We need a small carrier for a sprung latch pin, 3,000 a year. It is welded to a 15.875 mm steel rod that rests in a notched rack; the pin snaps under the rack and keeps the rod from being pulled out.

From the rod's axis, the rack's flat underside is 19 mm down at the two end notches. The rod turns as it changes notch, so your part swings 11.2 degrees to either side of plumb, and the pin should have only about 0.15 mm of play at those ends. The rack is 7.9 mm thick; leave 3.5 mm between its face and your part for the weld.

The latch is a bought index plunger: thread M12 x 1.5, 10 mm long, pin 8 mm. It screws in from the side away from the rack. When someone pulls on the machine, the rack presses the pin down with 1.1 kN. It must look finished, as it can be seen.

The pin's centre has to lie 19 + 0.15 + 4 = 23.15 mm below the rod at the ends of the swing. Divided by cos 11.2°, that puts the plunger's hole 23.6 mm from the rod's. Hanging plumb at mid-swing keeps the load nearly in line with the rod: its lever is never more than 4.6 mm.

The rack's middle is 11.4 mm from the lug's middle, so 1.1 kN bends the lug with 12.6 Nm. Across the solid part between the holes, 20 x 7.94 mm, that is 60 MPa. S355 plate is ample.

The thickness also suits the plunger: its 10 mm thread fills the hole and stands 2 mm out, inside the 3.5 mm gap. The head is 28 mm across, with 6 mm of wall round a bore 0.2 mm over the rod; the tail is 20 mm wide, with 4 mm round the thread.

Laser cut, tumble, tap, weld to the rod, then chrome with it.

The model, in OpenSCAD:

```openscad
// Latch lug, lying flat. Origin: on the rod's axis, which is z; x points to the latch, so it is down at mid-swing.

$fn = 96;

T6 = 6.35;
T8 = 7.94;
RAIL_Z = 122;
BLOCK = 19.05;
PIVOT_Z = RAIL_Z - T6 - BLOCK / 2;
STRUT_L = 200;
STRUT_AT = 110;
ARM_LEAN = 27.5;
PIN_HEAD = [22, 5];
ROD_D = 15.875;
ROD_Z = 86;
PIN_Z = PIVOT_Z + STRUT_AT * cos(ARM_LEAN);
RACK_Z = 67;
FLAT_PIN_Z = RAIL_Z + PIN_HEAD[0] / 2;
LATCH_PIN = 8;
LATCH_THREAD = 12;
LATCH_PLAY = 0.15;
LATCH_LUG = [28, 20];
// of the two bars that carry the rod and turn with it, at the end notches
TOP_SLOPE = asin((PIN_Z - ROD_Z) / STRUT_L);
FLAT_SLOPE = asin((FLAT_PIN_Z - ROD_Z) / STRUT_L);
LATCH_PLUMB = (TOP_SLOPE + FLAT_SLOPE) / 2;  // at this slope the lugs hang straight down
LATCH_Z = RACK_Z - LATCH_PLAY - LATCH_PIN / 2;
LATCH_R = (ROD_Z - LATCH_Z) / cos(TOP_SLOPE - LATCH_PLUMB);

module lug() {
    linear_extrude(T8)
        difference() {
            union() {
                circle(d = LATCH_LUG[0]);
                hull() {
                    circle(d = LATCH_LUG[1]);
                    translate([LATCH_R, 0]) circle(d = LATCH_LUG[1]);
                }
            }
            circle(d = ROD_D + 0.2);
            translate([LATCH_R, 0]) circle(d = LATCH_THREAD);  // M12 x 1.5
        }
}

lug();
```
